Background: a float in a transformer's oil gauge lifts a coloured marker, which is read through windows in a steel tube. A clear liner keeps the oil in. Heights are from the lower seat.
- Steel tube: bore 34.4 mm.
- Seats: two flat faces, 89 mm apart.
- A rubber ring, 4 mm thick, lies at each end and should be squeezed to 3 mm.
- The marker is 24 mm across. It moves 30 mm and must never rub.
- Windows: 25 mm high, centred at 45 mm.
- Oil from -25 to 105 °C, with up to 35 kPa inside. Cold rain can strike the windows when the oil is hot.
- It must stay clear in sunlight for the life of the transformer.
- 600 needed a year.

Sunlight and hot oil would cloud most clear plastics in time, and cold rain on a hot liner rules out ordinary glass. Borosilicate glass expands little, so it stands the shock. Drawn tube needs only cutting to length and its ends ground flat, with a 0.3 mm bevel on each edge. A raw cut is sharp and chipped: it would cut the rubber, and cracks would start from it. The model leaves the bevels out, so the order must ask for them.

The length follows from the seats: 89 mm less two rings at 3 mm leaves 83 mm. The outside is 34 mm, so the glass has 0.2 mm of play all round in the steel and is not pinched when the two expand differently.

The wall is my choice. At 2.8 mm the bore is 28.4 mm, which leaves 2.2 mm round the marker. The same 2.8 mm, less two bevels of 0.3 mm, leaves a width of 2.2 mm on which each rubber ring seals. Pressure hardly matters: 0.035 × 14.2 / 2.8 = 0.18 MPa.

The model, in build123d:

```python
"""Gauge glass; z = 0 is its own lower end, which stands 3 mm above the lower seat."""

from build123d import *

THIN_SET = 3
TUBE_TOP = 274
GUIDE_Z = 152
GUIDE_T = 8
GLASS_D = 34
GLASS_WALL = 2.8
GLASS_NUT_T = 10
GLASS_Z = GUIDE_Z + GUIDE_T + THIN_SET
RELIEF_SPIGOT = 12
GLASS_NUT_Z = TUBE_TOP - RELIEF_SPIGOT - THIN_SET - GLASS_NUT_T  # like TUBE_TOP, GUIDE_Z and GLASS_Z, from the top of the transformer's cover, 160 mm below the lower seat
ON_BASE = (Align.CENTER, Align.CENTER, Align.MIN)


def barrel(d, z0, z1, mode=Mode.ADD):
    """A round length on the z axis of the piece in hand."""
    with Locations((0, 0, min(z0, z1))):
        Cylinder(d / 2, abs(z1 - z0), align=ON_BASE, mode=mode)


def bore(d, z0, z1):
    barrel(d, z0, z1, Mode.SUBTRACT)


outer_d = GLASS_D
inner_d = GLASS_D - 2 * GLASS_WALL
height = GLASS_NUT_Z - THIN_SET - GLASS_Z

with BuildPart() as piece:
    barrel(outer_d, 0, height)
    bore(inner_d, 0, height)

result = piece.part
```
